I need the lower half of a clip that holds air bellows on the back of a neoprene glove. It stays on the cloth for life. Datum: the air axis, at mid-length; the cloth lies 8 mm below.

From each end comes a soft neck, 12.2 mm outside with a 1 mm wall, stretched over a 10.6 mm ridge 7.75 mm from the middle. It must be squeezed there by about a fifth. The neck enters at 8.75 mm from the middle, and its 13.1 mm lip starts 1.6 mm further in. Between the necks runs a 7.4 mm waist, with a hard 13.1 mm flange at each end, 4.75 to 5.75 mm from the middle.

The upper half comes down to 0.2 mm above the axis, and can be pressed down by that much to snap in. It has a ledge each side, 4.5 mm above the axis, 9.5 mm long, its inner edge 5.75 mm from the middle. The next clip can be as near as 18.5 mm sideways and 4.6 mm along, turned by 20° so that a corner faces this one. Bellows push with up to 27 N and pull with up to 19 N, air and folds together. The cloth has a 3 mm pilot hole under the middle. 180,000 a year, sewing shop.

At 180,000 a year this is a moulding, and ABS gives hooks that can spring. The seat is 17.5 mm long to match the necks and 16 mm wide, which leaves about 0.3 mm to the corner of the next clip. Its end walls have a 12.1 mm saddle: over the 10.6 mm ridge that leaves 0.75 mm for the neck, the squeeze asked for. The lips drop behind these 1.5 mm walls.

Two hooks rise from the floor to the ledges. They are 1.2 mm thick with 11.2 mm free, and spring in about 0.55 mm, a strain of 1.5 x 1.2 x 0.55 / 11.2² = 0.8 %. Openings in the floor let the mould reach under the barbs, so no slide is needed.

It is sewn on like a button through four 1.6 mm holes. A 0.4 mm groove joins each pair, so the thread lies clear of what sits above. A 3 mm centre hole takes a pin that lines it up with the cloth.

CAD program (CadQuery, mm):

```python
"""Clip seat. Sewn to the fabric like a button, with four stitches across each pair of holes. Its two hooks rise through the cover."""

from math import radians, tan
import cadquery as cq

CLIP_LENGTH, CLIP_WIDTH = 17.5, 16
SEAT_HEIGHT = 8
CLIP_CORNER = 0.8
CLIP_END_WALL, SEAT_SIDE_WALL, SEAT_FLOOR = 1.5, 1.3, 1.3
LEDGE_HEIGHT = 4.5  # the hook's barb lies on it
HOOK_LENGTH, HOOK_INNER, HOOK_OUTER, HOOK_TOP = 9, 4.5, 5.65, 7
HOOK_BARB, HOOK_LAND = 0.65, 0.7
SADDLE_DIAMETER = 12.1  # squeezes the neck of a bellows by a fifth on the ridge of its barb
SEWING_HOLE, SEWING_PITCH = 1.6, (11, 5)
THREAD_GROOVE = 0.4  # across each pair of holes; the stitches lie in it, clear of the flange and the lip above them
PILOT_HOLE = 3  # in the seat and in the fabric that is cut flat, for the pin of the sewing clamp
DRAFT = 0.7
INSIDE_RADIUS = 0.5


def clip_plan():
    return cq.Sketch().rect(CLIP_LENGTH, CLIP_WIDTH).vertices().fillet(CLIP_CORNER)


def seat_room():
    room = (
        cq.Workplane("XY")
        .rect(CLIP_LENGTH - 2 * CLIP_END_WALL, CLIP_WIDTH - 2 * SEAT_SIDE_WALL)
        .extrude(SEAT_FLOOR - SEAT_HEIGHT, taper=DRAFT)
        .edges("not >Z")
        .fillet(INSIDE_RADIUS)
    )
    grooves = (
        cq.Workplane("XY", origin=(0, 0, SEAT_FLOOR - SEAT_HEIGHT))
        .pushPoints([(-SEWING_PITCH[0] / 2, 0), (SEWING_PITCH[0] / 2, 0)])
        .slot2D(SEWING_PITCH[1] + SEWING_HOLE, SEWING_HOLE, 90)
        .extrude(-THREAD_GROOVE)
    )
    return room.union(grooves)


def barb_windows():
    """Openings in the seat's floor, through which the mould reaches the undersides of the barbs."""
    height = SEAT_HEIGHT + LEDGE_HEIGHT
    inner, outer = HOOK_OUTER - height * tan(radians(DRAFT)), CLIP_WIDTH / 2 - SEAT_SIDE_WALL + 0.08
    return (
        cq.Workplane("XY", origin=(0, 0, -SEAT_HEIGHT))
        .pushPoints([(0, -(inner + outer) / 2), (0, (inner + outer) / 2)])
        .rect(HOOK_LENGTH + 0.4, outer - inner)
        .extrude(height, taper=DRAFT)
    )


catch, barb, floor = LEDGE_HEIGHT, HOOK_OUTER + HOOK_BARB, SEAT_FLOOR - SEAT_HEIGHT
root = HOOK_INNER - (HOOK_TOP - floor) * tan(radians(DRAFT))
hooks = (
    cq.Workplane("YZ")
    .polyline([(root, floor + INSIDE_RADIUS), (root - INSIDE_RADIUS, floor), (HOOK_OUTER + 0.1, floor), (HOOK_OUTER + 0.1, catch),
               (barb, catch), (barb, catch + HOOK_LAND), (HOOK_OUTER, HOOK_TOP), (HOOK_INNER, HOOK_TOP)])
    .close()
    .extrude(HOOK_LENGTH, both=True)
    .mirror("XZ", union=True)
    .intersect(
        cq.Workplane("XY", origin=(0, 0, floor))
        .rect(HOOK_LENGTH + 0.2, CLIP_WIDTH)
        .extrude(HOOK_TOP - floor + 1, taper=DRAFT)
    )
)
saddle = cq.Workplane("YZ").circle(SADDLE_DIAMETER / 2).extrude(CLIP_LENGTH / 2, both=True)
holes = (
    cq.Workplane("XY", origin=(0, 0, -SEAT_HEIGHT))
    .circle(PILOT_HOLE / 2)
    .rarray(*SEWING_PITCH, 2, 2)
    .circle(SEWING_HOLE / 2)
    .extrude(2 * SEAT_FLOOR)
)
seat = (
    cq.Workplane("XY")
    .placeSketch(clip_plan())
    .extrude(-SEAT_HEIGHT, taper=DRAFT)
    .cut(seat_room())
    .cut(saddle)
    .union(hooks)
    .cut(barb_windows())
    .cut(holes)
)

result = seat
```
